Two short links in a fruit shear each push one jaw shut. Design the link; twenty a year.

Datum is the pin on the sliding crosshead. The jaw's pin stands 22 mm from it. Both are shoulder screws, 5.96 mm across and 5 mm long under a 10 mm head. The link must turn freely on both, without being clamped. As the jaws close, it swings from 5 to 40° off the line of travel.

The crosshead's flank lies 9.5 mm to the side of the first pin. A 3.3 mm fillet joins it to the ear that holds this pin, right beside the link. The link pushes with up to 490 N. It gets sap, dust and rain, and a drop of grease now and then.

The link only pushes and pulls along its own length, so a flat bar with two eyes is enough. It is laser cut from 304 stainless sheet, since sap and rain reach it. The eyes are reamed to 6 mm afterwards, because a laser-cut hole is too rough and tapered to turn on.

Sheet of 4.76 mm leaves 0.24 mm of play on the 5 mm shoulders, so tightening the screws doesn't clamp it. Sheet of this gauge can come thick enough to use up that play, so measure it before cutting and take none over 4.9 mm. The bar is 11 mm wide with round ends. That covers the screws' heads and keeps the eye 4 mm clear of the crosshead's flank. At the fillet only 9.5 − 3.3 − 5.5 = 0.7 mm is left, so the bar can't be much wider.

Beside an eye (11 − 6) × 4.76 = 23.8 mm² remain, and even a pull of 490 N would give only 21 MPa there. The push runs through the full bar between the eyes, at 490 / (11 × 4.76) = 9 MPa. The pin presses on its eye with 490 / (6 × 4.76) = 17 MPa, which a little grease can stand at this slow swing. With 22 mm between centres, buckling is no concern.

The model, in CadQuery:

```python
"""Cutter rod."""

import cadquery as cq

ROD = 22
ROD_T = 4.76
ROD_PIN = (6, 5, 5, 8)

result = (
    cq.Workplane("XY")
    .center(ROD / 2, 0)
    .slot2D(ROD + 11, 11)
    .extrude(ROD_T)
    .faces(">Z")
    .workplane(origin=(0, 0, ROD_T))
    .pushPoints([(0, 0), (ROD, 0)])
    .hole(ROD_PIN[0])
)
```
